At the front of a robot's forearm, a steel pipe must end in a seat for the reducer that rolls the wrist. Distances run back from the reducer's mounting face.

- Pipe: 168 mm outside, 6.5 mm wall, S235, ending at 100 mm. The joint is permanent.
- Reducer: 200 mm pilot reaching 35 mm in; a 250 mm flange; sixteen M10 screws on a 224 mm circle, the first at 11.25° from level.
- A drive shaft of 55 mm runs through the middle.
- A 4 mm gauge pin enters from below, at 20 mm.
- About 1,100 Nm of bending and 1,700 Nm of peak twist.
- The seat must run true to the flange at the pipe's other end, 725 mm behind this face.
- 100 a year.

A permanent joint to an S235 pipe means welding, so this part is S235 too, turned from hollow bar. A socket of 168.7 mm, 15 mm deep, slips over the pipe and centres it for a fillet weld.

From the 182 mm socket the outside opens in a cone to 244 mm, and the inside follows in another. The load passes from pipe to screw circle without a flat step, and little weight is left in the middle. The rim is 22 mm thick round the pilot. That leaves 7 mm of steel inside the M10 threads and 5 mm outside them; they are 25 mm deep.

Welding pulls the seat out of line. Face and pilot therefore keep 1 mm of stock, and are faced, bored and tapped in line with the far flange afterwards. The gauge hole goes in the rim.

CAD program (CadQuery, mm):

```python
"""Forearm bell.

Z runs along the pipe toward the reducer, whose mounting face lies at Z = 975; X is level and Y points up.
"""

import math
import cadquery as cq

EDGE = 0.5  # lead-in chamfer
PIPE_THREAD = 9.73  # G1/8 and R1/8
PITCH = {3: 0.5, 4: 0.7, 5: 0.8, 6: 1, 8: 1.25, 10: 1.5, 12: 1.75, 16: 2, 20: 2.5, PIPE_THREAD: 0.907}
ZERO_HOLE = (4, 8)  # a pair at each joint: the mastering gauge's two pins enter when the axis stands at 0


def polar(radius, angle):
    return radius * math.cos(math.radians(angle)), radius * math.sin(math.radians(angle))


def ring(diameter, count, start=0):
    """Evenly spaced places on a circle."""
    return [polar(diameter / 2, start + 360 * k / count) for k in range(count)]


ZERO_ANGLE = {1: 90, 2: -45, 3: 135, 4: -90, 5: 234, 6: -90}
FOREARM_D = 168
FOREARM_WALL = 6.5
FOREARM_TO = 875
SOCKET = 15
SOCKET_D = 182
BELL_D, BELL_CONE, BELL_FACE, WELD_STOCK = 244, (888, 932), 975, 1
ROLL = dict(pilot=200, sunk=35, case_screws=ring(224, 16, 11.25))


def spun(points):
    """A round piece about Z from its half section (radius, z)."""
    return cq.Workplane("XZ").polyline(points).close().revolve(360, (0, 0, 0), (0, 1, 0))


def tapped(body, plane, spots, thread, depth):
    """Blind threads, drilled three pitches deeper."""
    core, end = thread - PITCH[thread], depth + 3 * PITCH[thread]
    tool = spun([
        (0, -end - 0.18 * core),
        (core / 2, -end),
        (core / 2, -depth),
        (thread / 2, -depth),
        (thread / 2, 0),
        (0, 0),
    ]).val()
    holes = cq.Workplane(plane).pushPoints(spots).eachpoint(lambda loc: tool.moved(loc), True)
    return body.cut(holes)


def radial(radius, angle, z):
    """A plane on a round face about Z, pointing out of it."""
    return cq.Plane(origin=(*polar(radius, angle), z), xDir=(0, 0, 1), normal=(*polar(1, angle), 0))


def zero_hole(body, plane):
    d, depth = ZERO_HOLE
    tool = spun([(0, -depth - 0.3 * d), (d / 2, -depth), (d / 2, 1), (0, 1)]).val()
    return body.cut(cq.Workplane(obj=tool.moved(plane.location)))


def bell_section():
    mouth, seat_at, hollow = FOREARM_TO - SOCKET, BELL_FACE - ROLL["sunk"] - 2, FOREARM_D - 2 * FOREARM_WALL
    pilot = ROLL["pilot"] / 2
    return [
        (SOCKET_D / 2 - EDGE, mouth),
        (SOCKET_D / 2, mouth + EDGE),
        (SOCKET_D / 2, BELL_CONE[0]),
        (BELL_D / 2, BELL_CONE[1]),
        (BELL_D / 2, BELL_FACE),
        # A pilot bore into the face, with its lead-in.
        (pilot + EDGE, BELL_FACE),
        (pilot, BELL_FACE - EDGE),
        (pilot, seat_at),
        (pilot - WELD_STOCK, seat_at),
        (hollow / 2, BELL_CONE[0] + 6),
        (hollow / 2, FOREARM_TO),
        ((FOREARM_D + 0.7) / 2, FOREARM_TO),
        ((FOREARM_D + 0.7) / 2, mouth),
    ]


def make_forearm_bell():
    bell = spun(bell_section())
    bell = tapped(bell, cq.Plane.XY((0, 0, BELL_FACE)), ROLL["case_screws"], 10, 25)
    return zero_hole(bell, radial(BELL_D / 2, ZERO_ANGLE[4], BELL_FACE - 20))


result = make_forearm_bell()
```
